- Locates a gripper finger on its jaw round one of its two fixing screws, so that a changed finger returns to the same place. Each jaw has two of these sleeves, 10 mm apart; together they also keep the finger from turning.
- Datum: the joint face between jaw and finger. The jaw has a 6.5 mm H7 seat, 2 mm deep; the finger has one of 6.5 mm H7, 3 mm deep.
- An M4 screw passes through the middle and does the clamping.
- The piece stays in the jaw when the finger comes off, but a fitter must be able to pull it by hand tool.
- Side load is small, about 3 N a jaw from the payload at rest; wear comes from finger changes.
- Needed: 3,200 a year.

Two short seats and a screw through the middle leave a plain ring. It is 4.5 mm long: 2 mm fills the jaw's seat and 2.5 mm stands proud, 0.5 mm short of the finger's floor, so the joint faces always close first.

The outside is 6.48 mm, a slip fit in both H7 seats. A weak retaining compound on the jaw side decides which half keeps the sleeve, and pliers can still draw it by the proud end. A press fit would hold too, but would make it hard to pull.

The bore is 4.2 mm, so the M4 screw clears it and only the outside locates. That leaves a wall of 1.14 mm. Chamfers of 0.4 mm at both ends lead it into the seats.

C45 is turned and drilled from bar, hardened against the wear of finger changes, then ground centreless, which suits a short plain cylinder. Blackening finishes it.

CAD program (CadQuery, mm):

```python
"""Centring sleeve. z = 0 is the end on the floor of the jaw's seat; the joint face lies at z = 2, and the finger beyond it."""

import cadquery as cq

SEAT_D = 6.5
SEAT_DEPTH = 2
SLEEVE_D = SEAT_D - 0.02  # f7; a weak retaining compound keeps the sleeve in the jaw, and pliers draw it
SLEEVE_BORE, SLEEVE_EDGE = 4.2, 0.4
SLEEVE_PROUD = 2.5

result = (
    cq.Workplane("XY")
    .circle(SLEEVE_D / 2)
    .extrude(SEAT_DEPTH + SLEEVE_PROUD)
    .edges("%CIRCLE")
    .chamfer(SLEEVE_EDGE)
    .faces(">Z")
    .workplane()
    .hole(SLEEVE_BORE)
)
```
